Along each side of a robot runs a slot that its laser scanners look through. This part closes the back of the slot and carries the plastic skirt below it. Heights are from the underside of the steel shelf above, x from the robot's centre plane, y from its middle.

- Shelf: two 4.5 mm holes at x 241, y ±160.
- Skirt, about 0.5 kg: the underside of its ledge lies 36 mm down, with 5.5 mm holes at x 255, y 0 and ±230. It is screwed on from above, through holes in the shelf.
- On both sides of the robot a hood screw is driven up from below at about x 255, 186 mm ahead of the middle. The driver needs 13 mm.
- Inboard, a spring seat reaches out to x 222.
- The slot's back is to be closed over at least y ±250.
- Floor splashes and wet cleaning. 800 a year, half for each side.

One bent strip can do both jobs: a channel that opens outward. Its upper lip lies under the shelf, its web closes the slot, and its lower ledge carries the skirt 36 mm down. The web's inner face is at x 225, which leaves 3 mm to the spring seat.

The load is half a kilo, so 2 mm DC01 is plenty. It is laser-cut, folded twice and powder coated black. The length is 530 mm, which covers the outer skirt screws at ±230 with 35 mm beyond them.

The rail's and the skirt's screws come from above and nobody can reach a loose nut underneath, so five pressed-in M4 nuts sit in the lip and the ledge. The ledge also has the 13 mm driver hole, at both +186 and -186. Only one of the two is used on each side, but with both the rail is the same end for end, and one part serves left and right.

The model, in build123d:

```python
"""Side rail. Closes the back of the scanners' slot, and carries a side skirt. Here z is from the floor, and the shelf's underside is at z 214."""

import math
from build123d import *

SIDES = (1, -1)
CLINCH = {4: 5.4, 5: 6.4, 6: 8.7}  # holes for self-clinching nuts
WALL = 3
SKIRT_TOP = 181
THIN = 2
SHELF_Z = 214
RAIL_X = 225
RAIL_HALF = 265
RAIL_LIP = 248
RAIL_LEDGE = 264
RAIL_Z = SKIRT_TOP - WALL
DRIVER_WAY = 13
HOOD_TAB_Y = -186
HOOD_SCREW_WAYS = [(RAIL_LEDGE - 9, s * HOOD_TAB_Y) for s in SIDES]
RAIL_SCREWS = [(s * (RAIL_LIP - 7), y) for s in SIDES for y in (-160, 160)]
SKIRT_SCREWS = [(s * (RAIL_LEDGE - 9), y) for s in SIDES for y in (-230, 0, 230)]


def round_off(sketch, point, radius):
    fillet(sketch.vertices().sort_by_distance((*point, 0))[0], radius)


def bent_strip(line, thickness):
    """The section of a sheet folded along a middle line, with an inside radius of one thickness."""
    points = [Vector(p) for p in line]
    ways = [(b - a).normalized() for a, b in zip(points, points[1:])]
    pairs = list(zip(ways[:1] + ways, ways + ways[-1:]))
    mitres = [Vector(-a.Y - b.Y, a.X + b.X) * (thickness / 2 / (1 + a.dot(b))) for a, b in pairs]
    with BuildSketch() as strip:
        Polygon(*[p - m for p, m in zip(points, mitres)], *[p + m for p, m in zip(points, mitres)][::-1], align=None)
        for p, m, (a, b) in list(zip(points, mitres, pairs))[1:-1]:
            inward = m * math.copysign(1, a.cross(b).Z)
            round_off(strip, tuple(p + inward)[:2], thickness)
            round_off(strip, tuple(p - inward)[:2], 2 * thickness)
    return strip.sketch


def bore(points, z, diameter, reach=8):
    """Upright holes that reach so far up and down from a height."""
    with Locations(*[(x, y, z) for x, y in points]):
        Cylinder(diameter / 2, 2 * reach, mode=Mode.SUBTRACT)


web, low, high = RAIL_X + THIN / 2, RAIL_Z - THIN / 2, SHELF_Z - THIN / 2
with BuildPart() as rail:
    with BuildSketch(Plane.XZ):
        add(bent_strip([(RAIL_LIP, high), (web, high), (web, low), (RAIL_LEDGE, low)], THIN))
    extrude(amount=RAIL_HALF, both=True)
    bore(RAIL_SCREWS, high, CLINCH[4])
    bore(SKIRT_SCREWS, low, CLINCH[4])
    bore(HOOD_SCREW_WAYS, low, DRIVER_WAY)

result = rail.part
```
